A short gear shaft runs in a ball bearing whose outer ring must not creep out of its seat. This part holds it in.

- Bearing: 6205, 25 x 52 x 15 mm, flush with the face around it. That face is the datum.
- Three M4 screws enter the face on a 68 mm circle, equally spaced.
- The shaft turns in the middle, with a gear hub 31 mm in diameter. The bearing's inner ring and seals must stay free.
- The gear's teeth begin 7 mm above the face and sweep over the screws. The cylinder heads of M4 screws are 4 mm high.
- A bevel gear on the same shaft pushes the bearing outward with about 0.3 kN at peak torque.
- It lies in gear grease.
- 1,400 a year.

With 7 mm under the gear and 4 mm taken by the screw heads, 3 mm is the most this part could use without touching. A flat ring of 2 mm sheet leaves 1 mm of running clearance over the heads.

The hole is 45 mm in diameter. The ring therefore overlaps the bearing's 52 mm outer ring by 3.5 mm all round, stays off the seals and inner ring, and passes the 31 mm hub with 7 mm to spare. The outside is 80 mm, which leaves 3.75 mm of metal beyond the screw holes.

Three M4 screws share 0.3 kN, about 100 N each, so strength doesn't decide anything here. Plain DC01 is enough, and the grease keeps it from rusting. The blank is laser-cut with all its holes and then deburred, since a burr would tilt the ring or come loose among the gears. It has no machined faces.

CAD program (CadQuery, mm):

```python
"""Bearing retainer. It holds a cross shaft's bearings in against the thrust of its bevel."""

import cadquery as cq

CLEAR = {3: 3.4, 4: 4.5, 5: 5.5, 6: 6.6, 8: 9, 10: 11, 12: 13.5, 16: 17.5, 20: 22}
SHEET = 2

# A flat blank, with the holes that the laser cuts.
result = (
    cq.Workplane("XY")
    .circle(80 / 2)
    .circle(45 / 2)
    .extrude(SHEET)
    .cut(
        cq.Workplane("XY")
        .polarArray(68 / 2, 90, 360, 3)
        .circle(CLEAR[4] / 2)
        .extrude(SHEET)
    )
)
```
